- **Job:** close the open top and front of a gumball chute, keep falling coins out of it, and shed them to both sides into the tray below.
- **Datum:** the machine's vertical axis and the counter top. "Ahead" means toward the buyer.
- **Chute:** 49.6 mm wide outside at 29 mm height, widening 1 degree a side going up. Its side edges run from 76 mm ahead, 48 mm high, to 41 mm ahead, 57 mm high, then up to 39 mm ahead, 127.5 mm high.
- **Above:** hopper floor at 127.8 mm.
- **In front:** a turning gear, rear face 42.4 mm ahead at the nearest; body wall 76.7 mm ahead; the coin mechanism's back plate, 74 to 76.5 mm ahead, with its lower edge at 81.3 mm height.
- **Traffic:** 25.4 mm balls inside; 24.26 x 1.75 mm coins of 5.7 g outside, dropping a few centimetres.
- **Surroundings:** indoors, sugar dust.
- **Need:** 20,000 a year.

Coins must not come to rest on this part, so its roof is a gable at 40 degrees. A coin slides off unless friction exceeds tan 40 = 0.84. The load is only a falling coin, so a polypropylene moulding with 1.6 mm walls is enough.

The gable sits over the chute's sloping edges. Ahead of the chute's upright part it turns into a nearly vertical wall, 41.3 mm ahead of the axis at the top, which leaves the gear over 1 mm. Side flanges reach about 6 mm past the chute's edges, so the cover straddles it and can't slip sideways. They lean in 1 degree as the chute widens, and still clear it by about 0.4 mm a side at the top.

A low fence stands across the gable's front end, up to 80.8 mm height, 0.5 mm under the back plate, and keeps coins from dropping between cover and body wall. The top ends at 127.5 mm, just under the hopper, which then holds the cover down. The shape is open below and behind, so it needs no side slide.

The model, in CadQuery:

```python
"""Chute cover."""

from math import cos, radians, tan
import cadquery as cq

BASE_TOP = 29
CHUTE_TOP = 127.5
CHUTE_DRAFT = 1
COVER_HALF = 30.2
COVER_T, GABLE, COVER_FENCE, COVER_FOOT = 1.6, 40, 80.8, 38
COVER_FRONT, COVER_KNEE, COVER_TOP = (-75.7, 71.5), (-42.6, 80), (-41.3, CHUTE_TOP)


def slope(angle):
    return tan(radians(angle))


def slab(points, half, draft=0):
    """A side view (y, z) run across X. Its sides are half out at the base's top, and lean in going up."""
    sides = [(side * (half - (z - BASE_TOP) * slope(draft)), z) for side, z in ((-1, 0), (1, 0), (1, 190), (-1, 190))]
    return (
        cq.Workplane("YZ").polyline(points).close().extrude(half + 30, both=True)
        .intersect(cq.Workplane("XZ").polyline(sides).close().extrude(150, both=True))
    )


def eaves(drop):
    """The chute cover's ridge as a side view, lowered by drop."""
    (y0, z0), (y1, z1), (y2, z2) = COVER_FRONT, COVER_KNEE, COVER_TOP
    return [(y0 - 6, z0 - drop - 6 * (z1 - z0) / (y1 - y0)), (y1, z1 - drop), (y2, z2)]


def gable(inset):
    """The solid under the chute cover's outer face, or inset from it."""
    front, knee, top = eaves(inset / cos(radians(GABLE)))
    side = [(front[0], COVER_FOOT - 5), front, (knee[0] + inset, knee[1] + 0.4 * inset), (top[0] + inset + 1, top[1] + 30), (-30, top[1] + 30), (-30, COVER_FOOT - 5)]
    outline = cq.Workplane("YZ").polyline(side).close().val()
    half = cq.Solid.extrudeLinear(outline, [], cq.Vector(40, 0, -40 * slope(GABLE)))
    return (
        cq.Workplane(obj=half)
        .mirror("YZ", union=True)
        .intersect(slab([(-90, COVER_FOOT), (-20, COVER_FOOT), (-20, 130), (-90, 130)], COVER_HALF - inset, CHUTE_DRAFT))
    )


def cover_limits():
    """The solid within which the chute cover and its flanges lie."""
    (y0, z0), (y1, z1), (y2, z2) = COVER_FRONT, COVER_KNEE, COVER_TOP
    return (
        cq.Workplane("YZ")
        .polyline([(y0 - 0.5, z0 - 31), (y1 + 8, z1 - 28), (y2 + 8, z2), (y0 + 1, z2)])
        .close()
        .extrude(40, both=True)
        .edges("|X")
        .edges(cq.selectors.NearestToPointSelector((0, y1 + 8, z1 - 28)))
        .fillet(5)
    )


front = COVER_FRONT[0]
result = (
    gable(0)
    .union(slab([(front - 1, COVER_FOOT + 1), (front + 2, COVER_FOOT + 1), (front + 1.2, COVER_FENCE), (front - 1, COVER_FENCE)], COVER_HALF, CHUTE_DRAFT))
    .cut(gable(COVER_T))
    .intersect(cover_limits())
)
```
